A powered glove opens a weak thumb by lifting it from a cloth strip along its back. The strip needs a soft pocket under its end that holds a thumb about 70 mm round. Datum is on the strip's skin side, midway across it, under the tip cap, whose own middle is 5 mm to one side. The strip is 33 mm wide and ends in a half round 18 mm ahead of the datum. Behind the datum it is flat for 7 mm, turns 30 degrees towards the palm on a 14.8 mm radius, and is then flat again.

The pocket is sewn to the strip's edge. It may reach 30 mm back from the datum, measured along the strip, before it crowds the thumb's web. When the thumb opens, the pocket lifts with about 4 N while the bend straightens. It is worn on damp skin. There are 20,000 gloves a year, with one such pocket each.

Only cloth should touch the thumb, so the pocket is knit-faced neoprene, 1.5 mm thick. It is stretched over a heated pad into one piece with a closed tip. A pocket sewn from flat cloth would put a seam under the fingertip.

The section is half an ellipse, 33 mm wide to match the strip and 10.5 mm deep. Inside, with the strip as its flat side, it measures about 68 mm round, so it stretches a little over a 70 mm thumb and grips.

It follows the strip's 30-degree bend and ends 4 mm past the next flat's centre, about 26 mm behind the datum at its rim. The mouth is cut square to the strip where it ends, which keeps all of it at 26 mm. Cut square to the flat at the datum, 30 degrees off, the pocket would run 10.5 x tan 30° = 6 mm further back under the thumb. That is about 32 mm along the strip, 2 mm over the limit at the web. The side against the strip is open, which lets the piece come off the pad. Its rim gives about 105 mm of seam, so 4 N is only 0.04 N for each millimetre.

CAD program (CadQuery, mm):

```python
"""Thumb stall."""

import math
import cadquery as cq

PITCH = 23  # station to station, along the cloth
CURL = 30  # bend of a finger section as it hangs
PANEL_T = 2
STALL_T = 1.5
FLAT = 7  # cloth that lies flat to each side of a station, under the foot
THUMB_W = 33
THUMB_DEPTH = 10.5
MOUTH = 4  # how far it reaches back from the station before its first bend
TIP_REACH = 18

SKIN_R = (PITCH / 2 - FLAT) / math.tan(math.radians(CURL / 2)) - PANEL_T  # of the strip's skin side, in a bend


def draw_section(workplane, half, depth, higher):
    """Half an ellipse below the rim, with straight sides above it if it goes higher."""
    outline = (
        workplane.moveTo(-half, 0)
        .ellipseArc(half, depth, 180, 270)
        .ellipseArc(half, depth, 270, 360)
    )
    if higher:
        outline = outline.lineTo(half, higher).lineTo(-half, higher)
    return outline.close()


def stall_body(less=0, higher=0):
    """The outside of the stall under the last station, rim at z = 0; less gives the room in it, run on past its mouth by higher."""
    half, depth, nose = THUMB_W / 2 - less, THUMB_DEPTH - less, TIP_REACH - THUMB_W / 2

    side = (
        cq.Workplane("YZ", origin=(nose, 0, 0))
        .moveTo(-half, 0)
        .ellipseArc(half, depth, 180, 270)
        .lineTo(0, higher)
    )
    if higher:
        side = side.lineTo(-half, higher)
    tip = side.close().revolve(180, (0, 0), (0, 1))

    front = draw_section(
        cq.Workplane("YZ", origin=(nose, 0, 0)), half, depth, higher
    ).extrude(-(nose + FLAT))

    bend = draw_section(
        cq.Workplane("YZ", origin=(-FLAT, 0, 0)), half, depth, higher
    ).revolve(CURL, (0, -SKIN_R), (-1, -SKIN_R))

    c, s = math.cos(math.radians(CURL)), math.sin(math.radians(CURL))
    bend_end = cq.Plane(
        origin=(-FLAT - SKIN_R * s, 0, SKIN_R * (c - 1)),
        xDir=(0, 1, 0),
        normal=(c, 0, s),
    )
    # The thumb's mouth is square to the strip where it ends, so that its underside stays clear of the thumb's web
    back = draw_section(
        cq.Workplane(bend_end), half, depth, higher
    ).extrude(-(FLAT + MOUTH + higher))

    return tip.union(front).union(bend).union(back)


# One piece from the mouth to the closed tip, sewn to the strip round its rim
result = stall_body().cut(stall_body(STALL_T, 1))
```
